Design the housing that carries a culture vessel's stirrer shaft and seals it. Heights are from the lid's top face. The lid is 10 mm thick, with a central M30 x 1 port and a 34 mm recess on top for a 30 x 1.5 O-ring.

- Two 608 bearings (22 x 7) sit at 12 to 19 and 49 to 56. A wave washer takes 1 mm under the lower one's outer ring.
- Two 8 x 16 x 7 lip seals reach up to -13.4. A 28 mm cover closes them at -28, with M2.5 screws on an 11 mm radius at 0, 120 and 240°.
- At 56 lies a 2 mm cover. Through it, four M4 pillar studs reach 5 mm down, on a 17 mm radius at 60, 150, 240 and 330°.

The pillars bring 0.2 N m and 16 N. Nuts on the lid leave 39 mm diameter up to height 9. Vessel pressure: 0.5 bar. It is autoclaved at 121 °C. Yearly need: 300.

The shaft hangs from this piece alone, so the two bearings must be in line. Both sit in one straight 22 mm bore, finished in a single chucking. It is turned from 316L bar, since its nose is inside the vessel and it goes through the autoclave.

The bore ends at height 11, which leaves the washer its 1 mm under the lower bearing. Below that a 13.5 mm neck clears the shaft and gives the seals a shoulder 1.25 mm wide to stop against. Chamfers at both mouths lead bearings and seals in.

The nose is 28 mm across, so it passes the M30 port. Above the thread a 2 mm relief lets the 38 mm shoulder come down flat; it covers the 34 mm O-ring recess by 2 mm all round and stays inside the nuts.

At 38 mm an M4 thread on the 17 mm radius would have 19 - 17 - 2 = 0 mm of wall outside it. The top 10 mm therefore widens to 42 mm.

CAD program (OpenSCAD, mm):

```openscad
// Bearing housing. z is measured from the bench: the lid's top face,
// the brief's height 0, is at PLATE_Z.

$fn = 96;

PLATE_Z = 268;
PLATE_T = 10;
M30 = [30, 1];
NOSE_Z = 240;
HOUSING_TOP = 324;
BEARING_Z = [280, 317];
PILLAR_R = 17;
PILLAR_ANGLES = [60, 150, 240, 330];
SEAL_SCREWS = [for (a = [0, 120, 240]) [11, a]];
PRELOAD_GAP = 1;
SEAL_SEAT = NOSE_Z + 14.6;

under = PLATE_Z - PLATE_T;
floor_z = BEARING_Z[0] - PRELOAD_GAP;
eps = 0.01;

// Revolves [diameter, z] corners, closed along the axis.
module turned(profile) {
    rotate_extrude()
        polygon(concat(
            [[0, profile[0][1]]],
            [for (p = profile) [p[0] / 2, p[1]]],
            [[0, profile[len(profile) - 1][1]]]
        ));
}

// A tapped hole, drilled upwards from z = 0.
module hole(d, depth, tap, tap_depth) {
    translate([0, 0, -eps]) {
        cylinder(d = d, h = depth + eps);
        cylinder(d = tap, h = tap_depth + eps);
    }
}

module housing_holes() {
    for (a = PILLAR_ANGLES)
        rotate(a)
            translate([PILLAR_R, 0, HOUSING_TOP])
                mirror([0, 0, 1])
                    hole(d = 3.3, depth = 8, tap = 4, tap_depth = 6.5);

    for (p = SEAL_SCREWS)
        rotate(p[1])
            translate([p[0], 0, NOSE_Z])
                hole(d = 2.05, depth = 7.5, tap = 2.5, tap_depth = 5.5);
}

module housing() {
    difference() {
        turned([
            [27, NOSE_Z], [28, NOSE_Z + 0.5],
            [28, under - 1], [M30[0], under],
            [M30[0], PLATE_Z - 2], [28.4, PLATE_Z - 2],
            [28.4, PLATE_Z], [38, PLATE_Z],
            [38, HOUSING_TOP - 10], [42, HOUSING_TOP - 10],
            [42, HOUSING_TOP - 0.5], [41, HOUSING_TOP]
        ]);

        // seats of two DIN 3760 lip seals and two 608 bearings
        turned([
            [16.6, NOSE_Z - eps], [16.6, NOSE_Z], [16, NOSE_Z + 1],
            [16, SEAL_SEAT], [13.5, SEAL_SEAT],
            [13.5, floor_z], [22, floor_z],
            [22, HOUSING_TOP - 0.8], [22.6, HOUSING_TOP], [22.6, HOUSING_TOP + eps]
        ]);

        housing_holes();
    }
}

housing();
```
